This plate goes round the lower motor of a robot's shoulder. It ties the front of the floor plate, which carries the arm's lower bearing, back to the upright spine.

Measure from the motor's axis and the plate's underside, x forward.

- The motor is 102 mm across and passes right through.
- Behind, the spine has a level groove with its floor at x = -62 and a height of 12.15 mm. M5 screws come forward through it at y = ±30, z = 6.
- Below, two 9 mm spacers stand on the floor plate, with M4 screws through them from above. On the left shoulder they are at (47, 47) and (-26, -52), on the right at (47, -47) and (-26, 52).

The load is light: an arm of about 2 kg and a 12 N push at its end. One design should serve both shoulders. Six are needed a year.

One plate can serve left and right if it has all four spacer holes and uses two of them. That makes it symmetric about x.

It is milled from 6061-T6, 12 mm thick to enter the 12.15 mm groove. The bore is 103 mm, 0.5 mm clear of the motor all round, so the collar never pulls the motor sideways. The outline runs to 58 mm at the front and sides, leaving a 6.5 mm wall beside the bore. Outside the rear spacer holes only 3.75 mm is left, and 1.5 mm at the countersink's rim. With the 4.4 mm between hole and bore, the section there still has more metal than the 6.5 mm wall, about 93 mm² against 78, which is ample for this load.

The corners have 20 mm radii. The straight back edge still reaches y = ±38, past both M5 screws. Their threads are 11.5 mm deep; at y = 30 there are 20 mm of metal before the bore, so the drill does not break through. The M4 holes are countersunk from above.

The part in FreeCAD (millimetres):

```python
"""Collar."""

import FreeCAD as App
import Part
from FreeCAD import Vector

SPINE_X = -62
COLLAR_T = 12
COLLAR_HALF = 58
MOTOR_D = 102
DOWN = Vector(0, 0, -1)
EAST = Vector(1, 0, 0)
PITCH = {2.5: 0.45, 3: 0.5, 4: 0.7, 5: 0.8, 6: 1, 8: 1.25}
CLEARANCE = {2.5: 2.9, 3: 3.4, 4: 4.5, 5: 5.5, 6: 6.6}
BOTH = (1, -1)


def sunk(m, depth, places, along=DOWN):
    """Clearance holes, countersunk for ISO 10642 heads."""
    d, sink = CLEARANCE[m], round(2.24 * m, 2)
    tools = []
    for at in places:
        tools.append(Part.makeCylinder(d / 2, depth, at, along))
        tools.append(Part.makeCone(sink / 2, d / 2 - 0.1, (sink - d) / 2 + 0.1, at, along))
    return tools


def tapped(m, depth, places, along=DOWN):
    d, core_depth = core_of(m, depth)
    tools = []
    for at in places:
        tools.append(Part.makeCylinder(m / 2, depth, at, along))
        tools.append(Part.makeCylinder(d / 2, core_depth, at, along))
        tools.append(Part.makeCone(d / 2, 0, 0.3 * d, at + along * core_depth, along))
    return tools


def core_of(m, depth):
    """Diameter and depth of the drill under a tapped hole."""
    return round((m - PITCH[m]) * 10 + 0.1) / 10, depth + 3 * PITCH[m]


def drill(part, table):
    """Cuts a table of holes into the part that is being built."""
    for row in table:
        for tool in row:
            part = part.cut(tool)
    return part


def level(points, z):
    return [Vector(x, y, z) for x, y in points]


SHELF_SCREW_Y = 30


def shelf_taps(thick):
    return tapped(5, 11.5, [Vector(SPINE_X, s * SHELF_SCREW_Y, thick / 2) for s in BOTH], EAST)


COLLAR_POSTS = {s: [(47, s * 47), (-26, -s * 52)] for s in BOTH}
COLLAR_HOLES = [sunk(4, COLLAR_T, level(COLLAR_POSTS[1] + COLLAR_POSTS[-1], COLLAR_T)), shelf_taps(COLLAR_T)]

collar = Part.makeBox(COLLAR_HALF - SPINE_X, 2 * COLLAR_HALF, COLLAR_T, Vector(SPINE_X, -COLLAR_HALF, 0))
collar = collar.makeFillet(20, [e for e in collar.Edges if e.BoundBox.ZLength > COLLAR_T / 2])
collar = collar.cut(Part.makeCylinder(MOTOR_D / 2 + 0.5, COLLAR_T))
collar = drill(collar, COLLAR_HOLES)

result = collar.removeSplitter()
Part.show(result)
```
